Each thigh of a patient in a gait trainer sits in a padded loop that bears body weight. We need the loop's last stretch, which joins the padded strap to a quick-release buckle.

At the upper end, the padded strap is 40 mm wide and 5 mm thick; allow a 50 mm overlap for sewing. At the lower end is the buckle's bar, 6 mm high and 4 mm thick, in an opening 40.4 mm wide; the slot under the bar is 3 mm high. The bend round the bar should sit 135 mm below the padded strap's end. Staff tighten the strap at this bar, and friction holds it there.

If one loop takes the whole patient, this part pulls with 500 N. It touches clothing and gets washed. Two in every machine, 200 a year.

Woven webbing suits a part that only pulls, bends round a bar and gets washed. At 40 mm wide it fills the 40.4 mm opening and matches the padded strap. It is 1.5 mm thick, so 500 N gives 500 / (40 × 1.5) = 8.3 MPa, low for webbing.

The straight run is 185 mm: 50 for the sewn overlap and 135 down to the buckle. There the webbing turns round the bar and comes back up against itself, to 120 mm above the bend. That tail is what staff pull. It isn't stitched down, since the strap must slide when it is tightened.

The tail's end is folded over twice, 25 mm each time, and sewn through: three layers, 4.5 mm thick, can't pass the 3 mm slot. A plain tail, 42 mm high, would end about 35 mm past the bar; if it slipped or was let out that far, it would leave the buckle and the patient would drop. With the stop, the strap can still run out by about 90 mm, but then the bar holds it.

The piece is cut flat, about 360 mm long with the tail's folds. Its upper end is threaded round the bar before it is sewn to the padded strap. It needs no hole or metal fitting of its own; stitches hold the top and the buckle's bar the bottom.

CAD program (OpenSCAD, mm):

```openscad
// Leg strap. Its upper end lies at z = 0, the padded strap's end at z = -50 and the bend round the bar at z = -185.

$fn = 96;

WEBBING_T = 1.5;
WEBBING_W = 40;
LEG_STRAP_LENGTH = 185;
EYE_T = 4;
EYE_BAR = 6;
LOOP_BACK = 120;
STOP_LENGTH = 25;  // the tail's end, folded over twice

function point(c) = [c[0], c[1]];
function way(a, b) = (point(b) - point(a)) / norm(point(b) - point(a));
function left(w) = [-w[1], w[0]];

// Lines and arcs through corners [x, y] or [x, y, radius], moved aside to the left.
function rounded_path(corners, aside = 0) =
    let (last = len(corners) - 1)
    [
        point(corners[0]) + left(way(corners[0], corners[1])) * aside,
        for (k = [1 : last - 1])
            let (
                u = way(corners[k - 1], corners[k]),
                v = way(corners[k], corners[k + 1]),
                turn = atan2(cross(u, v), u * v),
                radius = corners[k][2],
                hand = sign(turn),
                centre = point(corners[k]) - u * radius * tan(abs(turn) / 2) + left(u) * radius * hand,
                steps = ceil(abs(turn) / 360 * $fn)
            )
            for (i = [0 : steps])
                let (t = turn * i / steps)
                centre + (left(u) * cos(t) - u * sin(t)) * (aside - radius * hand),
        point(corners[last]) + left(way(corners[last - 1], corners[last])) * aside
    ];

// The section of a bent strip; the corners give the face on its right, and it thickens to the left. A negative thickness, as here, swaps the sides.
module strip(corners, thickness) {
    a = rounded_path(corners);
    b = rounded_path(corners, thickness);
    polygon(concat(a, [for (i = [len(b) - 1 : -1 : 0]) b[i]]));
}

// The corners of a hanging strap's end, folded back round the buckle's bar; the tail stays loose.
function end_loop(y, z) =
    let (
        over = y - EYE_T - 2 * WEBBING_T,
        flat = y - 2 * WEBBING_T - 0.1
    )
    [
        [y, z, 2 * WEBBING_T],
        [over, z, 2 * WEBBING_T],
        [over, z + EYE_BAR + WEBBING_T, 3],
        [flat, z + 2 * EYE_BAR, 3],
        [flat, z + LOOP_BACK]
    ];

rotate([90, 0, 90])
    linear_extrude(height = WEBBING_W, center = true)
        union() {
            strip(concat([[0, 0]], end_loop(0, -LEG_STRAP_LENGTH)), -WEBBING_T);
            // the stop's three layers, sewn through, are drawn as one block
            translate([-4 * WEBBING_T - 0.1, LOOP_BACK - LEG_STRAP_LENGTH - STOP_LENGTH])
                square([3 * WEBBING_T, STOP_LENGTH]);
        }
```
